- Side wall of a box, 140 mm long and 137 mm high, through which a sliding arm carries a welding torch.
- Datum: middle of the box's underside; x to the front, z up. This wall stands on the -y side.
- The parts inside the box end 89.72 mm from the middle. The end stop must meet a face at 92 mm.
- Arm: a bar with tracks and a rack, within x = 31.75 to 54, z = 51 to 93.4. Its stepped section has about 750 mm², and it slides straight through.
- End stop: a half-round post on the arm's front strikes the outer face at x = 54 to 65, z = 62 to 84, with up to 240 N. A plate inside the box stands edge-on behind x = 62 to 70.
- M4 threads at x = -59.7, 22.6 and 66, each at z = 23 and 113.
- The cover's upper rear edge is rounded to 4.78 mm.
- Grinding dust, spatter. 200 a year.

This is a flat laser-cut plate of 2.28 mm 5052, powder-coated, which fills the space from 89.72 to 92 mm. It needs no bends because six threads already stand behind it. The six holes are 4.5 mm.

The opening for the arm is 26.25 x 46 mm. It leaves 1.5 mm below and in front of the arm, 2.1 mm above and 2.5 mm behind it, so the arm never rubs. It doesn't seal: of its 1208 mm² about 460 mm² stay open around the arm's stepped section. Grinding dust gets in there, so the tracks and the rack need regular cleaning. The opening is closed all round, so the panel is threaded over the end of the arm before the post is fitted, and comes off only after the post.

In front of the opening the sheet is whole, and the post strikes it there. From x = 62 on, the plate inside backs the sheet, and two screws at x = 66 hold it to that plate.

The upper rear corner is rounded to 4.78 mm to follow the cover; the upper front corner has 2.28 mm. There is one spare 3.2 mm hole.

The part in build123d (millimetres):

```python
"""Weaver near panel."""

from build123d import *

Y = Vector(0, 1, 0)
Z = Vector(0, 0, 1)
CUT = Mode.SUBTRACT
SHEET, PLATE, BEND_R = 2.28, 6.35, 2.5
CLEAR = {2.5: 2.9, 3: 3.4, 4: 4.5, 5: 5.5, 6: 6.6, 8: 9}
BRACKET_HOLE = 8
SPARE_D = 3.2
WEAVER_L = 140
WEAVER_W = 184
WEAVER_H = 137
WEAVER_REAR = SHEET - WEAVER_L / 2
WEAVER_IN_Y = WEAVER_W / 2 - SHEET
WALL_T = 9.53
DUST_T = 7.94
SIDE_SCREW_ZS = (23, 113)
PANEL_SPARE_Z = 94
ARM_X = 38.1
ARM_Z = 73
ARM_T = 15.9
TRACK_APEX = 21
TRACK_X = ARM_X - PLATE / 2
RACK_DROP = 22
WHEEL_W = 11.13
WHEEL_GAP = 2
WALL_FRONT, DUST_X = TRACK_X - WHEEL_W / 2 - WHEEL_GAP, WEAVER_L / 2 - DUST_T
WALL_MID = WALL_FRONT - WALL_T / 2
DUST_MID = DUST_X + DUST_T / 2


def at(origin, up=Z, across=None):
    """The place whose z axis is up and whose x axis is across."""
    return Plane(origin=origin, x_dir=across, z_dir=up).location


def block(x, y, z, mode=Mode.ADD):
    """A box; each side is a (from, to) pair or a centred width."""
    spans = [sorted(s) if isinstance(s, tuple) else (-s / 2, s / 2) for s in (x, y, z)]
    with Locations(tuple((a + b) / 2 for a, b in spans)):
        return Box(*(b - a for a, b in spans), mode=mode)


def drill(points, out, d, depth, mouth=None):
    """Holes into a face that looks along out, countersunk to the diameter mouth."""
    with Locations(*(at(p, out) for p in points)):
        Cylinder(d / 2, depth, align=(Align.CENTER, Align.CENTER, Align.MAX), mode=CUT)
        if mouth:
            Cone(d / 2, mouth / 2, (mouth - d) / 2, align=(Align.CENTER, Align.CENTER, Align.MAX), mode=CUT)


def polygon(points, plane=Plane.XY, rounds=()):
    """A sketch through points; rounds gives (corner number, radius)."""
    with BuildSketch(plane) as sketch:
        with BuildLine():
            Polyline(*points, close=True)
        make_face()
        for corner, radius in rounds:
            fillet(sketch.vertices().sort_by_distance((*points[corner], 0))[0], radius)
    return sketch.sketch


SIDE_SCREWS = [(x, z) for x in (WEAVER_REAR + BRACKET_HOLE, WALL_MID, DUST_MID) for z in SIDE_SCREW_ZS]


def weaver_panel(side):
    faces = (side * WEAVER_IN_Y, side * WEAVER_W / 2)
    outline = [(-WEAVER_L / 2, 0), (WEAVER_L / 2, 0), (WEAVER_L / 2, WEAVER_H), (-WEAVER_L / 2, WEAVER_H)]
    extrude(polygon(outline, Plane.XZ.offset(-faces[0]), [(2, SHEET), (3, BEND_R + SHEET)]), SHEET, dir=Y * side)
    block((ARM_X - PLATE - 2.5, ARM_X + ARM_T + 1.5), faces, (ARM_Z - RACK_DROP - 1.5, ARM_Z + TRACK_APEX + 1.5), CUT)
    drill([(DUST_MID, faces[1], PANEL_SPARE_Z)], Y * side, SPARE_D, SHEET)
    drill([(x, faces[1], z) for x, z in SIDE_SCREWS], Y * side, CLEAR[4], SHEET)


with BuildPart() as panel:
    weaver_panel(-1)

result = panel.part
```
